- The cap of a mascot, a station attendant that rides on a delivery robot. It should flare toward the top like a uniform cap.
- Sits on a hollow head, 270 x 160 mm, whose flat top measures 234 x 124 mm. Datum: the middle of that top.
- The head's top wall is 3 mm thick, with a 60.8 mm square opening at the datum. The head is two halves that close sideways on the middle plane, so each holds half of the opening.
- Inside the head, 100 mm is free front to back under the opening.
- Two mast posts stand behind, their front faces 85 mm from the datum.
- Must not turn or lift off when a child pulls at it, and no screw should show.
- Painted in the customer's colours. 3 a year, and the shape may change with each customer.

The shape changes with the customer, so nothing that needs a mould pays. I print it in PA12 powder and paint it.

The head's split gives a fixing without screws. Under the cap a 60 mm square neck passes through the opening and ends in a 76 mm square flange. The halves close round the neck and trap the flange. Being square, the neck can't turn. It leaves 3.4 mm for the 3 mm wall, enough for paint and print tolerance.

The cap starts as a 212 x 122 mm ellipse on the head's flat, flares to 250 x 152 mm, and closes in again at 48 mm height. Its rear edge, 76 mm from the middle, stays ahead of the posts.

It is hollow, with 3 mm floor and top. The sides are about 6 mm thick where they stand upright, about 4 mm in the flare, and 2.4 mm at their thinnest, just above the widest band at the cap's left and right ends. The neck is open inside, 54 mm square, so loose powder can be emptied out.

CAD program (CadQuery, mm):

```python
"""Hat."""

import cadquery as cq

PRINT_WALL = 3
PLAY = 0.4
NECK = 60
HAT_FOOT, HAT_TOP, HAT_H = (212, 122), (250, 152), 48


def crown(t):
    """The hat's solid form, drawn in by t for the hollow."""
    body, height = cq.Workplane("XY"), 0
    for z, (w, d) in ((t, HAT_FOOT), (HAT_H * 0.4, HAT_FOOT), (HAT_H * 0.7, HAT_TOP), (HAT_H * 0.8, HAT_TOP), (HAT_H - t, (HAT_TOP[0] - 44, HAT_TOP[1] - 34))):
        body = body.workplane(offset=z - height).ellipse(w / 2 - 2 * t, d / 2 - 2 * t)
        height = z
    return body.loft(ruled=True)


def block(size, low, high):
    """A square block about the z axis, between two heights."""
    return cq.Workplane("XY", origin=(0, 0, low)).rect(size, size).extrude(high - low)


def square_neck(body):
    """A hollow neck whose flange the head's halves close on."""
    wall = PRINT_WALL + PLAY
    return (
        body.union(block(NECK, -wall, 0))
        .union(block(NECK + 16, -wall - PRINT_WALL, -wall))
        .cut(block(NECK - 2 * PRINT_WALL, -wall - PRINT_WALL, 2 * PRINT_WALL))
    )


hat = crown(0).cut(crown(PRINT_WALL))

result = square_neck(hat)
```
